Holds a servo under a drone and carries the bait line until a sliding pin is drawn. Datum: servo shaft axis at the front face of its ears; X aft, Y up, Z along the shaft towards the horn.

- Hull plate: underside at Y 14; M3 clearance holes at X -24 and 4, Z -4 and -16.
- Servo: body 38.6 x 18.8 mm, centred at X -9.3, reaching to Z 5.7; ear holes at X -33.3 and 14.7, Y ±5.
- Pin: 2.85 mm, sliding along X at Y -16, Z 4. Shut, its tip is at X -47; it draws back 13.8 mm. Its head comes as far forward as X -24.4.
- Link and horn sweep beyond Z 7.15.
- Bait: 12 N near X -39.5, the line trailing aft; it must fall free.
- Salt water, sand. 2,500 a year.

Servo seat, pin bore and line slot must stay in line under load, so they are milled from one block of 6061.

The upright is 7 mm thick, just inside the link's sweep. The servo sits in a window with 0.25 mm at its ends, open at the bottom. A foot 59 mm long and 4.4 mm thick meets the hull plate and gives four M3 screws their thread.

The fork opens downward. Its slot is 5 mm wide, with a 4.5 mm nose ahead of it, so the pin is held on both sides of the line and the servo carries none of the bait. From 2 mm above the pin's axis the rear wall leans 40° aft. With the pin gone, a line pulling backwards slides down it instead of catching.

The pin bore is 3 mm, giving 0.15 mm of play against dried salt. Behind the slot it runs on for about 10 mm, to X -25.5. The drawn pin still has almost 7 mm of guide, and its head stays clear.

CAD program (CadQuery, mm):

```python
"""Release frame."""

import math
import cadquery as cq

LAND_Z = -39
GASKET_GAP = 1.5
PLATE_T = 3
PLATE_TOP = LAND_Z - GASKET_GAP
PLATE_Z = PLATE_TOP - PLATE_T
SERVO_AT = (38.6, 0.8, -57.5)
SERVO = (38.6, 18.8, 34.9)
SERVO_MID = -9.3
SERVO_HOLES = [(SERVO_MID + x, y) for x in (-24, 24) for y in (-5, 5)]  # standard servo, 48 x 10
FRAME_T, FRAME_W, FRAME_ENDS = 7, 21, (-38, 21)
FRAME_TOP = PLATE_Z - SERVO_AT[2]
FRAME_SCREWS = [(x, z) for x in (-24, 4) for z in (-4, -16)]
FORK_NOSE, FORK_SLOT, FORK_GUIDE, FORK_LOW = -46.5, (-42, -37), -25.5, -20.5
RAMP_FROM, RAMP_ANGLE = -14, 40  # the slot's rear wall leans aft from above the pin, and sheds a trailing line
PIN_D = 3
PIN_Z = 4
PIN_Y = -16  # above the horn's lowest point, so that the link pushes straight when the pin is drawn back


def frame_outline():
    """The release frame seen along the servo's shaft: a window for the servo, the pin's guide and the fork."""
    front, back, edge = SERVO_MID - SERVO[0] / 2 - 0.25, SERVO_MID + SERVO[0] / 2 + 0.25, SERVO[1] / 2 + 0.2
    arch, toe = -10, FORK_SLOT[1] + (RAMP_FROM - FORK_LOW) * math.tan(math.radians(RAMP_ANGLE))
    corners = [(FRAME_ENDS[1], FRAME_TOP, 0), (FRAME_ENDS[0], FRAME_TOP, 0), (FRAME_ENDS[0], -5, 3.5), (FORK_NOSE, -5, 4.5), (FORK_NOSE, FORK_LOW, 1.5), (FORK_SLOT[0], FORK_LOW, 1.5),
               (FORK_SLOT[0], arch, 2.2), (FORK_SLOT[1], arch, 2.2), (FORK_SLOT[1], RAMP_FROM, 3), (toe, FORK_LOW, 3), (FORK_GUIDE, FORK_LOW, 1.5), (FORK_GUIDE, -edge, 0.8), (front, -edge, 2.2),
               (front, edge, 2.2), (back, edge, 2.2), (back, -edge, 1.5), (FRAME_ENDS[1], -edge, 4)]
    outline = cq.Sketch().polygon([(x, y) for x, y, _ in corners + corners[:1]])
    for x, y, radius in corners:
        if radius:
            outline = outline.reset().vertices(cq.selectors.NearestToPointSelector((x, y, 0))).fillet(radius)
    return outline.reset()


FRAME_BASE_T = FRAME_TOP - SERVO[1] / 2 - 0.2

base = cq.Workplane("XY", origin=(FRAME_ENDS[0], FRAME_TOP - FRAME_BASE_T, -FRAME_W)).box(
    FRAME_ENDS[1] - FRAME_ENDS[0], FRAME_BASE_T, FRAME_W, centered=False
)
screws = cq.Workplane("XZ", origin=(0, FRAME_TOP, 0)).pushPoints(FRAME_SCREWS).circle(1.5).extrude(FRAME_BASE_T)
pin = cq.Workplane("YZ", origin=(FORK_NOSE, PIN_Y, PIN_Z)).circle(PIN_D / 2).extrude(FORK_GUIDE - FORK_NOSE)

frame = (
    cq.Workplane("XY")
    .placeSketch(frame_outline())
    .extrude(FRAME_T)
    .pushPoints(SERVO_HOLES)
    .circle(1.5)
    .cutBlind(FRAME_T)
    .union(base)
    .cut(screws)
    .cut(pin)
)

result = frame
```
